Under the bow of a floating pool robot, a housing has to hold an ultrasonic sensor that looks straight ahead and shield its back and its lead from spray. It hangs from a flat plastic surface that has two screw holes 42 mm apart, with screws of 2.9 mm from above and a 23 x 12 mm opening for the lead midway between them; the sensor's axis lies 14.5 mm below that surface, its rubber sleeve needs a round hole of 19 mm and reaches 20 mm back, its face belongs 40 mm ahead of the screws, and a rib stands 15 mm behind them. The water's surface is 85 mm below the mounting, and 40,000 housings are needed a year.

The surface above already makes a roof, so the hood is an open tub in ASA with 2 mm walls, 60 mm wide, 51.5 mm long and 28.5 mm deep. Its front wall holds the sleeve, and about 30 mm remain behind the sensor for the lead to turn up into its opening. The back ends 13 mm behind the screws, clear of the rib.

Two posts inside take the screws in long pilot holes. They run down to the floor, where they are cored from below so that they don't leave thick spots.

The tub isn't sealed. Spray will find its way in past the lead, so a 3 mm hole in the floor drains it. The front corners are cut back by 12 mm.

It is injection moulded, parted at the rim; one slide pulled forward forms the sensor's hole.

CAD program (CadQuery, mm):

```python
"""Sensor hood, as it hangs: x runs across, y ahead and z up. The surface above it lies at z = 149.5, and the screws at y = 205."""

import math
import cadquery as cq

WALL = 2.5
THIN = 2
DRAFT, RIB_DRAFT, PIN_DRAFT = 1, 0.7, 0.6
PILOT = 2.4
PILOT_DEEP = 21
BOSS = 6.2
HULL_TOP = 152
HOOD_W = 60
HOOD_Y = (192, 243.5)
HOOD_Z = 121
HOOD_SCREW = (21, 205)  # to each side of a hood's middle
SENSOR_Z = 135
SLEEVE_D = 19


def slope(degrees):
    return math.tan(math.radians(degrees))


def hood_outline(z):
    half, (y0, y1) = HOOD_W / 2, HOOD_Y
    return (
        cq.Workplane("XY", origin=(0, 0, z))
        .polyline([
            (half - 5, y0), (half, y0 + 5), (half, y1 - 12), (half - 12, y1),
            (12 - half, y1), (-half, y1 - 12), (-half, y0 + 5), (5 - half, y0),
        ])
        .close()
    )


def rods(start, end, d, draft):
    """A round post at each screw, d across at start, narrowing by the draft on its way down to end."""
    x, y = HOOD_SCREW
    high = start - end
    post = cq.Solid.makeCone(d / 2, d / 2 - high * slope(draft), high, dir=cq.Vector(0, 0, -1))
    return (
        cq.Workplane("XY", origin=(0, 0, start))
        .pushPoints([(x, y), (-x, y)])
        .eachpoint(lambda loc: post.moved(loc), True)
    )


top = HULL_TOP - WALL

body = hood_outline(top).extrude(HOOD_Z - top, taper=DRAFT).faces("<Z").edges().fillet(2)

bosses = rods(top, HOOD_Z, BOSS, -RIB_DRAFT)
cavity = (
    hood_outline(top + 1)
    .offset2D(-THIN, "intersection")
    .extrude(HOOD_Z + THIN - (top + 1), taper=DRAFT)
    .cut(bosses)
)

sleeve_hole = (
    cq.Workplane("XZ", origin=(0, HOOD_Y[1] + 1, 0))
    .center(0, SENSOR_Z)
    .circle(SLEEVE_D / 2)
    .extrude(5)
)
drain = cq.Workplane("XY", origin=(0, HOOD_Y[0] + 22, HOOD_Z - 1)).circle(3 / 2).extrude(5)

result = (
    body.cut(cavity)
    .cut(sleeve_hole)
    # the screws' pilot holes, with a lead-in
    .cut(rods(top, top - PILOT_DEEP, PILOT, PIN_DRAFT))
    .cut(rods(top, top - 0.6, PILOT + 0.8, 40))
    .cut(rods(top - PILOT_DEEP - THIN, HOOD_Z, 3.4, -3))
    .cut(drain)
)
```
